This part insulates one live lead where it leaves an oil-filled capacitor through the earthed lid. Take heights from the bottom of the lid's flare: a 46 H11 hole there opens upward at 90° to 58 mm. The part may reach 20 mm below and 250 mm above, within 115 mm diameter.

At the top, a cap of 32.7 H11 bore covers the last 8 mm and presses a 20 x 2.5 mm O-ring on the end face. Both joints are metallised and soldered at 230 °C. The lead needs a straight 12 mm passage.

Outdoors at 17.5 kV, it needs 543 mm of creepage. The cap brings a 500 N side pull, 1,000 N in test, and 40 N·m of twist. Our ceramics works holds sizes to 3% and can correct only 0.5 mm a face. We need 50,000 a year.

Solder heat, oil and weather point to porcelain, turned from a hollow clay blank, glazed with its ends masked, fired and ground.

With sizes straying 3%, a spigot cannot centre the part. Mine is 44 mm and hangs clear in the hole. A 90° cone up to a 49 mm collar does the centring; fired small, the collar is still 47.5 mm and cannot drop through.

Five 100 mm sheds, each with a lip, a rib and two grooves beneath, fold 561 mm of creepage into 240 mm of height, or 544 mm fired small. The core tapers from 44 to 32 mm, as the bending does, and a 15 mm radius eases the collar's root. There 500 N gives 12.6 MPa before the notch is counted. The 1,000 N test may leave no margin and must be proved in the real lid.

The neck band is turned to fire at 32.5 mm, since grinding cannot mend a small one, and is then ground to 32 ±0.5 mm, leaving at least 0.1 mm a side for solder. Even fired large, it loses no more than 0.5 mm a face. The top is ground flat for the O-ring.

The model, in OpenSCAD:

```openscad
// Porcelain body. z = 0 is the spigot's lower end, 16.5 mm below the bottom of the lid's flare.

$fn = 96;

HEIGHT = 240;
BORE_D = 14;  // passage for the sleeved lead and the fluid round it
BORE_CHAMFER = 1;
SPIGOT_D = 44;
SPIGOT_H = 15.5;
SPIGOT_CHAMFER = 1.5;
COLLAR_D = 49;
COLLAR_H = 5.5;
COLLAR_EDGE_R = 1.5;
SHOULDER_H = 4;
SHOULDER_R = 15;  // the collar blends into the core, where the bending moment is greatest
SEAT_ROOT_R = 1;
COLLAR_Z = SPIGOT_H + (COLLAR_D - SPIGOT_D) / 2;
SHOULDER_Z = COLLAR_Z + COLLAR_H + SHOULDER_H;
NECK_D = 32;
NECK_H = 20;
NECK_EDGE_R = 2;
SHEDS = 5;
SHED_PITCH = 38.5;
FIRST_SHED_Z = 42;
SHED_D = 100;
SHED_SLOPE = 27;
RIM_H = 11;
RIM_R = 5;
LIP_W = 7;
RIB_W = 5;
GROOVE_H = 9.5;
GROOVE_FLARE = 15;  // between rib and core, opening downward for the turning tool and the glaze
ROOT_R = 3;

// Radius that the core loses per mm of height, from shoulder to neck
TAPER = (SPIGOT_D - NECK_D) / 2 / (HEIGHT - NECK_H - SHOULDER_Z);

function core_radius(z) = SPIGOT_D / 2 - TAPER * (z - SHOULDER_Z);

function xy(p) = [p.x, p.y];
function unit(v) = v / norm(v);

// Points of an arc, without its first one
function arc(centre, r, start, end) =
    let (n = ceil(abs(end - start) * $fn / 360))
    [for (i = [1:n])
        let (a = start + (end - start) * i / n)
        centre + r * [cos(a), sin(a)]];

// Corner p between its neighbours a and b, rounded to radius r
function fillet(a, p, b, r) =
    let (
        u = unit(a - p),
        v = unit(b - p),
        half = acos(u * v) / 2,
        centre = p + unit(u + v) * r / sin(half),
        first = p + u * r / tan(half),
        start = atan2(first.y - centre.y, first.x - centre.x),
        turn = sign(cross(p - a, b - p)) * (180 - 2 * half)
    )
    concat([first], arc(centre, r, start, start + turn));

// Outline through the points [x, y], with a fillet at each [x, y, r]
function rounded(points) =
    let (n = len(points))
    [for (i = [0:n - 1])
        let (p = points[i])
        each len(p) == 3
            ? fillet(xy(points[(i + n - 1) % n]), xy(p), xy(points[(i + 1) % n]), p[2])
            : [p]];

// Foot of the core, from the bore out and up to the shoulder: radius along x, height along y
function foot_section() =
    let (bore = BORE_D / 2, spigot = SPIGOT_D / 2, collar = COLLAR_D / 2)
    [
        [bore, BORE_CHAMFER],
        [bore + BORE_CHAMFER, 0],
        [spigot - SPIGOT_CHAMFER, 0],
        [spigot, SPIGOT_CHAMFER],
        [spigot, SPIGOT_H, SEAT_ROOT_R],
        [collar, COLLAR_Z],
        [collar, COLLAR_Z + COLLAR_H, COLLAR_EDGE_R],
        [spigot, SHOULDER_Z, SHOULDER_R]
    ];

// Shed at height z: a conical top, and under it a drip lip, a rib and two dry grooves
function shed_section(z) =
    let (
        rim = SHED_D / 2,
        rib = (core_radius(z) + rim - LIP_W) / 2,
        lip_r = LIP_W / 2,
        lip_z = z + lip_r,
        roof = z + GROOVE_H,
        flank = [rib, lip_z] - RIB_W / 2 * [cos(GROOVE_FLARE), sin(GROOVE_FLARE)],
        root = flank.x - (roof - flank.y) * tan(GROOVE_FLARE),
        groove_r = (rim - LIP_W - rib - RIB_W / 2) / 2,
        slope = tan(SHED_SLOPE),
        // the conical top ends on the tapered core or, at the last shed, on the neck
        top_r = max(NECK_D / 2, core_radius(z + RIM_H + rim * slope) / (1 - TAPER * slope))
    )
    concat(
        [[core_radius(roof), roof, ROOT_R], [root, roof, ROOT_R], flank],  // inner groove
        arc([rib, lip_z], RIB_W / 2, 180 + GROOVE_FLARE, 360),  // rib
        arc([rim - LIP_W - groove_r, lip_z], groove_r, 180, 0),  // outer groove
        arc([rim - lip_r, lip_z], lip_r, 180, 360),  // drip lip
        [[rim, z + RIM_H, RIM_R], [top_r, z + RIM_H + (rim - top_r) * slope, ROOT_R]]
    );

// Top of the neck, from the outside in to the bore
function neck_section() =
    let (bore = BORE_D / 2)
    [
        [NECK_D / 2, HEIGHT, NECK_EDGE_R],
        [bore + BORE_CHAMFER, HEIGHT],
        [bore, HEIGHT - BORE_CHAMFER]
    ];

module body() {
    sheds = [for (i = [0:SHEDS - 1]) each shed_section(FIRST_SHED_Z + i * SHED_PITCH)];
    rotate_extrude($fn = 144)
        polygon(rounded(concat(foot_section(), sheds, neck_section())));
}

body();
```
